- The table of a microscope: it carries the glass slide and moves it fore and aft over a fixed plate.
- Datum: optical axis and the plate's bearing face, stage at its zero setting. It travels 22 mm forward and 8 mm back.
- Plate: a 60 degree dovetail rail, 45 mm wide at its foot and 4.5 mm high, from 42 mm ahead of the axis to 49 mm behind. An M3 stop screw stands 3.5 mm out of the bearing face, 5 mm ahead of the axis and 32.5 mm to the near side.
- Condenser on the axis: 26 mm wide up to 7.5 mm high, 18 mm at 12 mm, tip at 17.2 mm.
- A cross slide runs sideways in the top, 35 to 47.5 mm behind the axis, dovetailed 5 mm deep. Its rack hangs 3.5 mm lower.
- A control post hangs 30.5 mm behind and 51 mm to the near side. Two M3 screws hold it, 13 mm ahead of and behind its own axis and 5 mm nearer. Its 10 mm pinion for the cross slide's rack reaches 11.4 mm up, under a 0.5 mm washer.
- The focus column stands 64 mm behind the axis.
- A 20 N hand may rest on the front edge.
- Ethanol, immersion oil; 5 to 40 °C.
- 4,000 a year.

Two crossed guides and a large light opening in one table call for a casting: A380, die cast as a tray that is open below. A solid block of 115 x 125 x 17.5 mm would weigh 0.68 kg.

- **Front wall, side walls and deck 3 mm**, with 3 mm also left under the rack's channel, so the metal cools evenly.
- **Height 17.5 mm** puts the top 0.3 mm above the condenser's tip, close under the slide.
- **Opening 71 x 31 mm at the top**, with a 27.5 mm round relief in the underside behind it. Without the relief, the 26 mm condenser would strike the floor of the rack's channel when the stage is forward.
- **Rear edge at 55.5 mm**, which leaves 0.5 mm to the column at the end of travel.
- **Milled dovetails.** Each is 2.7 mm wider than the rail or slide in it, for a gib that takes up wear.
- **Hand load.** With the stage forward, the edge is 39.5 mm ahead of the rail, and 75.5 mm stays engaged: the rear lifts with 20 x 39.5 / 75.5 = 10.5 N, which the dovetail holds.
- **Two cast ribs** meet a stop screw on the plate.

The model, in FreeCAD:

```python
"""Stage. The optical axis is the z axis, +x runs to the rear and -y to the near side; the plate's bearing face is at z = 128.5."""

from math import radians, tan
import FreeCAD as App
import Part
from FreeCAD import Vector

UP = Vector(0, 0, 1)
REAR = Vector(1, 0, 0)
NEAR = Vector(0, -1, 0)
SIDES = (-1, 1)
GIB_T, GIB_ROOM = 2.5, 2.7  # a gib, and what its groove is widened by
STOCK = 0.5  # on cast faces that are machined
SHIM = 0.5
PITCH = {2: 0.4, 2.5: 0.45, 3: 0.5, 4: 0.7, 5: 0.8}
DOVETAIL = tan(radians(30))  # 60 degree guides
TICK = 0.15  # depth of the engraved scales


def slope(angle):
    return tan(radians(angle))


def prism(points, way):
    return Part.Face(Part.makePolygon([*points, points[0]])).extrude(way)


def block(x, y, z, draft, r=0, blend=0):
    """A block from z[0] to z[1], narrowing by the draft; r rounds its corners at the start, blend the edges at the end."""
    (x0, x1), (y0, y1), (start, end) = x, y, z
    height = abs(end - start)
    d = height * slope(draft)
    a, b = x0 + r, y0 + r
    along_x = prism([Vector(a, y0, start), Vector(a, y1, start), Vector(a, y1 - d, end), Vector(a, y0 + d, end)], Vector(x1 - x0 - 2 * r, 0, 0))
    along_y = prism([Vector(x0, b, start), Vector(x1, b, start), Vector(x1 - d, b, end), Vector(x0 + d, b, end)], Vector(0, y1 - y0 - 2 * r, 0))
    if not r:
        return along_x.common(along_y)
    low, high = (r, r - d) if end > start else (r - d, r)
    corners = []
    for k, (cx, cy) in enumerate([(x1 - r, y1 - r), (x0 + r, y1 - r), (x0 + r, y0 + r), (x1 - r, y0 + r)]):
        centre = Vector(cx, cy, min(z))
        corners.append(Part.makeCone(low, high, height, centre, UP, 90).rotated(centre, UP, 90 * k))
    solid = along_x.multiFuse([along_y, *corners]).removeSplitter()
    if blend:
        solid = solid.makeFillet(blend, [e for e in solid.Edges if abs(e.CenterOfMass.z - end) < 1e-4])
    return solid


def ticks(first, step, count, tick):
    """A scale of V grooves on a face that looks up; every fifth is longer. tick: the way and length of a short one."""
    starts = [first + step * k for k in range(count)]
    return [(a, a + tick * (1 if k % 5 else 1.5)) for k, a in enumerate(starts)]


def groove(a, b, depth=TICK):
    side = UP.cross(b - a).normalize() * depth
    return prism([a - side, a + side, a - UP * depth], b - a)


def tapped(at, along, size, length):
    """The tool for a tapped hole: the thread's outside, then the drill and its point."""
    d, depth = round(size - PITCH[size], 2), length + 2 * PITCH[size]
    section = [(0, -0.5), (size / 2, -0.5), (size / 2, length), (d / 2, length), (d / 2, depth), (0, depth + 0.3 * d), (0, -0.5)]
    tool = Part.Face(Part.makePolygon([Vector(x, 0, z) for x, z in section])).revolve(Vector(0, 0, 0), UP, 360)
    tool.Placement = App.Placement(at, App.Rotation(UP, along))
    return tool


def gib_taps(place, spots, level, size, wall, lean=0):
    """Tapped holes through the wall behind a gib, along its screws."""
    along = place.Rotation.multVec(App.Rotation(Vector(1, 0, 0), lean).multVec(NEAR))
    backs = [place.multVec(Vector(x, level * DOVETAIL + GIB_T, -level)) for x in spots]
    return [tapped(back - along * wall, along, size, wall + 2) for back in backs]


STAGE_X, STAGE_W, STAGE_Z, STAGE_WALL = (-59.5, 55.5), 62.5, (128.5, 146), 3
Y_TRAVEL = (-22, 8)
OPENING_X, OPENING_R = (-24, 16), 16
RAIL_W, RAIL_H, RAIL_X = 22.5, 4.5, (-42, 49)  # the fore and aft dovetail
LANDS = (-28.6, 28.6 + GIB_ROOM)  # the ribs that the stage rides on
CROSS_X = (35, 47.5)
CROSS_Z = (141, STAGE_Z[1] + 0.2)
CONTROL_X, CONTROL_Y = 30.5, -51
CHANNEL_X, CHANNEL_Z = (33.5, 43.5), 137  # room for the cross slide's rack
X_PINION_Z, POCKET_D = (137.1, 139.9), 11
RELIEF_D, RELIEF_Z = 27.5, 140  # room for the condenser when the stage is forward
CONTROL_SCREWS = [(side * 13, -5) for side in SIDES]
Y_STOP, X_STOP = (-5, -32.5), (47, -42)
Y_SCALE = ticks(Vector(-44, -STAGE_W + 1, STAGE_Z[1]), REAR, 41, Vector(0, 2, 0))
Y_GIB = dict(place=App.Placement(Vector(0, RAIL_W, STAGE_Z[0]), App.Rotation(Vector(0, 1, 0), 180)),
             spots=(-38, -10, 18), level=3, size=2.5, wall=4.8, lean=8)  # a key reaches its screws from under the skirt
X_GIB = dict(place=App.Placement(Vector(CROSS_X[1], 0, STAGE_Z[1]), App.Rotation(UP, -90)),
             spots=range(-52, 53, 26), level=2.4, size=2.5, wall=3.9)  # the strip with the cross scale
CONTROL_HOLES = [tapped(Vector(CONTROL_X + x, CONTROL_Y + y, STAGE_Z[0]), UP, 3, 6) for x, y in CONTROL_SCREWS]
X_STOP_Z = CHANNEL_Z + 0.5
X_STOP_HOLE = tapped(Vector(*X_STOP, X_STOP_Z), UP, 2, 4.5)
STAGE_HOLES = [*CONTROL_HOLES, X_STOP_HOLE, *gib_taps(**Y_GIB), *gib_taps(**X_GIB)]
Y_GUIDE_SPAN, STAGE_CUTTER = (RAIL_X[0] - Y_TRAVEL[1] - 5, 70), 12
SKIRT_NOTCH = ((-43, -35), 3.5)  # across, high


def cast_stage():
    """A tray, open below."""
    bottom, top, w = STAGE_Z[0] - STOCK, STAGE_Z[1], STAGE_W - STAGE_WALL
    deck, front, rear, rail = top - STAGE_WALL, STAGE_X[0] + STAGE_WALL, STAGE_X[1] - STAGE_WALL, RAIL_W - STOCK - 0.4
    stage = block(STAGE_X, (-STAGE_W, STAGE_W), (bottom, top + STOCK), 1, 5)
    for y in ((-w, LANDS[0]), (-rail, rail + GIB_ROOM), (LANDS[1], w)):
        stage = stage.cut(block((front, CHANNEL_X[0] - 3), y, (bottom, deck), 2, 2, blend=0.8))
        stage = stage.cut(block((CHANNEL_X[0] - 8, rear + 6 * (y[0] == -rail)), (y[0] + 0.1, y[1] - 0.1), (bottom, CHANNEL_Z - 3), 2, 2))
        stage = stage.cut(block((CHANNEL_X[1] + 1, rear - 0.3), (y[0] + 0.5, y[1] - 0.5), (CHANNEL_Z - 3, X_STOP_Z), 3, 2, blend=0.4))
    stage = stage.cut(block((STAGE_X[0] - 1, front + 1), SKIRT_NOTCH[0], (bottom, STAGE_Z[0] + SKIRT_NOTCH[1]), 2))
    for travel, side in zip(Y_TRAVEL, (1, -1)):  # the stop screw runs between these two
        x = Y_STOP[0] - travel + side * (1.5 + 1.1)
        stage = stage.fuse(block((x - 1.5, x + 1.5), (-w - 1, LANDS[0] + 2), (deck, STAGE_Z[0] + 0.5), 2)).removeSplitter()
    stage = stage.fuse(block((CONTROL_X - 7.5, CONTROL_X + 3), (-w - 2, CONTROL_Y + 8.5), (deck, X_PINION_Z[0] - 1), 3, 1.5)).removeSplitter()
    r, height = (POCKET_D - 1) / 2, X_PINION_Z[1] - (CHANNEL_Z - 3)
    stage = stage.cut(Part.makeCone(r, r - height * slope(3), height, Vector(CONTROL_X, CONTROL_Y, CHANNEL_Z - 3)))
    for x, y in CONTROL_SCREWS:
        boss = block((CONTROL_X + x - 3.7, CONTROL_X + x + 3.7), (-w - 2, CONTROL_Y + y + 3.7), (CHANNEL_Z + 1 if x > 0 else deck, bottom), 2, 1.5)
        stage = stage.fuse(boss).removeSplitter()
    stage = stage.cut(block((CROSS_X[0] + STOCK, CROSS_X[1] + GIB_ROOM - STOCK), (-70, 70), (top + STOCK, CROSS_Z[0] + STOCK), 3))
    stage = stage.cut(block((CHANNEL_X[0] + 2.6, CHANNEL_X[1] - STOCK), (-70, 70), (CROSS_Z[0] + STOCK, CHANNEL_Z + STOCK), 3))
    return stage.cut(block((OPENING_X[0] - OPENING_R, OPENING_X[1] + OPENING_R), (-OPENING_R, OPENING_R), (bottom, top + STOCK), 1.5, OPENING_R - 0.5))


def cross_section(gib=0):
    """Corners (x, z) of the cross slide's dovetail."""
    front, rear = CROSS_X[0], CROSS_X[1] + gib
    low, high = ((STAGE_Z[1] - z) * DOVETAIL for z in CROSS_Z)
    return [(front - low, CROSS_Z[0]), (rear + low, CROSS_Z[0]), (rear + high, CROSS_Z[1]), (front - high, CROSS_Z[1])]


stage = cast_stage()
stage = stage.common(Part.makeBox(140, 140, STAGE_Z[1] - STAGE_Z[0], Vector(-70, -70, STAGE_Z[0])))
stage = stage.cut(prism([Vector(x, -70, z) for x, z in cross_section(gib=GIB_ROOM)], Vector(0, 140, 0)))
stage = stage.cut(Part.makeBox(CHANNEL_X[1] - CHANNEL_X[0], 140, CROSS_Z[0] - CHANNEL_Z, Vector(CHANNEL_X[0], -70, CHANNEL_Z)))

# What a dovetail cutter takes
guide_depth = RAIL_H + 0.5
guide_w = RAIL_W + guide_depth * DOVETAIL
stage = stage.cut(block(Y_GUIDE_SPAN, (-guide_w, guide_w + GIB_ROOM), (STAGE_Z[0] + guide_depth, STAGE_Z[0]), 30, STAGE_CUTTER / 2))

stage = stage.cut(Part.makeCylinder(POCKET_D / 2, X_PINION_Z[1] + SHIM - STAGE_Z[0], Vector(CONTROL_X, CONTROL_Y, STAGE_Z[0])))
stage = stage.cut(Part.makeCylinder(RELIEF_D / 2, RELIEF_Z - STAGE_Z[0], Vector(-Y_TRAVEL[0], 0, STAGE_Z[0])))
stage = stage.cut(STAGE_HOLES)
stage = stage.cut([groove(a, b) for a, b in Y_SCALE])

result = stage.removeSplitter()
Part.show(result)
```
